Please design the bearing housing for the free end of a vacuum robot's brush roller. It stays on the roller when a cleaner takes that out to cut off hair, and goes back without tools.

Distances run outward from the bearing's inner face.
- Bearing: 688, 16 mm outside, 5 wide, inner ring 10.6 mm outside. Its outer ring will be bonded in.
- End plate of the brush deck: from 0 to 3 mm, with an upright slot 21.1 mm wide, closed at the top by a half circle about the roller's axis.
- A clip-on guard closes the slot from below, with a saddle 10.55 mm under the axis. Its upright stop stands at 8.1 mm. At the driven end, its window for the roller reaches 1 mm beyond the rubber vanes.

The roller turns at 1,300 rpm and presses with about 10 N, in dust and hair. Yearly need: 3,000.

The slot sets the outside: a round cap of 21 mm, with 0.05 mm of room on each side and over the saddle. It slides up with the roller, and the guard holds it there. The part within the end plate is straight; beyond it the cap tapers for the mould.

I mould it in glass-filled nylon, whose stiffness suits a 2.5 mm wall round a bearing. The seat is 16.05 mm, which leaves a thin film for the adhesive, and a chamfer leads the bearing in. The wall reaches 0.5 mm past the bearing's inner face.

Behind the bearing a 13 mm recess, 1 mm deep, keeps the turning inner ring free. The outer end is closed by 2 mm of material, so hair can't enter from there. It ends at 8 mm, 0.1 short of the guard's stop, which keeps the roller from moving outward. The cap doesn't hold it the other way: when the roller shifts 1 mm inward, its vanes rub on the end of the guard's window, and only after 2 mm does its driven end meet the gear case. So the cap must get a collar, 24 mm across and from 3.1 mm outward, which meets the end plate after 0.1 mm. Nothing keys the cap against turning; it has only the bearing's slight drag to resist.

CAD program (build123d, mm):

```python
"""Roller cap. z is the roller's axis; the bearing's inner face lies on z = -103, and outward is -z."""

from build123d import *

DRAFT = 1  # degrees
LEAD_IN = 0.5  # the chamfer at the mouth of a fit
BEARING = (8, 16, 5)  # 688
BEARING_SEAT = BEARING[1] + 0.05  # the outer rings are bonded in
DECK_X = (-103, 92)


def discs(d, *places):
    with BuildSketch() as s:
        with Locations(*(places or [(0, 0)])):
            Circle(d / 2)
    return s.sketch


def prism(sketch, start, end, axis="Z", draft=DRAFT, rounded=0):
    """A sketch drawn along an axis from start to end, narrowing by the draft; rounded is the radius at that end's edges.
    The sketch's sizes are those of the two other axes, in the order x, y, z."""
    plane, way = {"X": (Plane.YZ, 1), "Y": (Plane.XZ, -1), "Z": (Plane.XY, 1)}[axis]
    root, run = plane.offset(start * way), plane.z_dir * (end - start) * way
    solids = [Solid.extrude(root * face, run) for face in sketch.faces()]
    if draft:
        flanks = lambda s: [f for f in s.faces() if abs(f.normal_at().dot(plane.z_dir)) < 0.5]
        solids = [s.draft(flanks(s), Plane(root.origin, z_dir=run), draft) for s in solids]
    if rounded:
        solids = [s.fillet(rounded, s.edges().group_by(Axis(root.origin, run))[-1]) for s in solids]
    return Compound(solids)


def pad(*how, **more):
    add(prism(*how, **more).solids())


def pocket(*how, **more):
    add(prism(*how, **more).solids(), mode=Mode.SUBTRACT)


def block(*how, **more):
    """A pad without draft."""
    pad(*how, draft=0, **more)


def pierce(*how, **more):
    """A pocket without draft."""
    pocket(*how, draft=0, **more)


def lead_in(d, face, way, *places):
    """The chamfer at the mouth of holes that run from a face along z."""
    pocket(discs(d + 2 * LEAD_IN, *places), face, face + way * (LEAD_IN + 0.1), draft=45)


CAP_D = 21

seat = DECK_X[0]
with BuildPart() as p:
    block(discs(CAP_D), seat + 0.5, seat - 3)
    pad(discs(CAP_D), seat - 3, seat - 8)
    pierce(discs(BEARING_SEAT), seat + 0.5, seat - BEARING[2])
    pierce(discs(BEARING[1] - 3), seat - BEARING[2], seat - 6)
    lead_in(BEARING_SEAT, seat + 0.5, -1)

result = p.part
```
